Users change propellers by hand. This part sits on a motor that spins clockwise, seen from above, and takes the propeller's quick lock. z 0 is the top of the motor's bell, on its axis; sizes in mm.

- Bell: three M1.6 threads on Ø13.4, 120° apart; screw heads Ø3 x 1.6. A spring, Ø5.4, stands in the middle and lifts the propeller with about 5 N.
- Propeller hub: barrel Ø7.95 with three lugs 120° apart, reaching 5.6 from the axis, 2.4 wide and 1.4 thick, tops at z 2.2 when locked. Its arms pass at z 5.5.
- Propellers of the other hand have lugs reaching 6.2 and 1.8 wide. They must not go in.

Full thrust is 7.6 N upward, with 0.12 N m of drive. Two on each aircraft, so 100,000 a year.

A bayonet suits the hub's three lugs and needs no tool. Each lug drops through a gap, turns 45° under a ledge, and springs up 0.55 mm behind a step. To free it, the user must press down before turning back. Drag on the blades pushes the lugs toward the locked end, where a wall drives them.

The gaps reach 5.8 mm from the axis and are 2.6 mm wide. Lugs reaching 6.2 mm can't enter, so the wrong propeller stays off.

The drive puts 0.12 N m / 3 / 4.8 mm = 8.3 N on each lug's wall, about 4 MPa. Thrust and spring together lift the 1.2 mm ledges with 13 N. PA6-GF30 carries both easily. It is moulded with a core from below that forms the whole bayonet, since nothing under the ledges is closed off.

The seat is 19.6 mm across and 3.4 mm high. Its screw heads sink 1 mm and stay clear of the hub's arms.

The model, in FreeCAD:

```python
"""Clockwise seat. The top of the bell, z 0 in the brief, lies at z = 17.5 (CAP_TOP) here."""

import math
import FreeCAD as App
import Part
from FreeCAD import Vector

CAP_TOP = 17.5
SEAT_D = 19.6
SEAT_H = 3.4
SEAT_PCD = 13.4
LEDGE_T = 1.2
LOCK_TURN = 45
LOCK_STEP = 0.55
LUGS = {1: (6.2, 1.8), -1: (5.6, 2.4)}  # reach and width, by the way they spin: a propeller's lugs are too long or too wide for the other hand's seat
HUB_BARREL = 8

ORIGIN = Vector(0, 0, 0)
AXIS_Z = Vector(0, 0, 1)


def polar(radius, angle):
    return radius * math.cos(math.radians(angle)), radius * math.sin(math.radians(angle))


def ring(points, start, turn):
    """Profile of (radius, z) points, revolved about Z from the start angle."""
    corners = [Vector(r, 0, z) for r, z in points]
    face = Part.Face(Part.makePolygon(corners + corners[:1]))
    return face.revolve(ORIGIN, AXIS_Z, turn).rotated(ORIGIN, AXIS_Z, start)


def sector(r0, r1, start, end, z0, z1):
    return ring([(r0, z0), (r1, z0), (r1, z1), (r0, z1)], start, end - start)


SEAT_HOLES = [polar(SEAT_PCD / 2, 120 * k) for k in range(3)]
SEAT_TOP = CAP_TOP + SEAT_H
LUG_ANGLES = (90, 210, 330)  # in the hub's frame, whose x runs through both blade pivots
SEAT_TURN = {1: 50, -1: 10}  # the seat and the bell in that frame, by the way they spin


def propeller_seat(reach, width):
    """Bayonet, wound as for an anticlockwise rotor: each lug drops through a gap, turns under a ledge, springs up behind a step and is driven by the wall at its end."""
    lock, half = LUG_ANGLES[0] - SEAT_TURN[1], width / 2 + 0.1

    def slot(angle, top):
        z0 = CAP_TOP - 1
        box = Part.makeBox(reach + 0.2 - 3, 2 * half, top - z0, Vector(3, -half, z0))
        return box.rotated(ORIGIN, AXIS_Z, angle)

    # the seam of the bore starts in a gap, so that it leaves no edge on the wall
    seat = ring([
        (HUB_BARREL / 2 + 0.15, CAP_TOP),
        (SEAT_D / 2, CAP_TOP),
        (SEAT_D / 2 - 0.1, SEAT_TOP - 0.7),
        (SEAT_D / 2 - 0.8, SEAT_TOP),
        (HUB_BARREL / 2 + 0.2, SEAT_TOP),
    ], lock + LOCK_TURN, 360)

    cutters = []
    for turn in (0, 120, 240):
        start = lock + turn
        cutters += [
            slot(start + LOCK_TURN, SEAT_TOP + 1),
            slot(start, SEAT_TOP - LEDGE_T),
            sector(2.5, reach + 0.35, start, start + LOCK_TURN, CAP_TOP - 1, SEAT_TOP - LEDGE_T - LOCK_STEP),
        ]
    for x, y in SEAT_HOLES:
        cutters += [
            Part.makeCylinder(0.9, SEAT_H + 2, Vector(x, y, CAP_TOP - 1)),
            Part.makeCylinder(1.6, 2, Vector(x, y, SEAT_TOP - 1)),
        ]
    for cutter in cutters:
        seat = seat.cut(cutter)
    return seat.removeSplitter()


result = propeller_seat(*LUGS[-1]).mirror(ORIGIN, Vector(0, 1, 0))
Part.show(result)
```
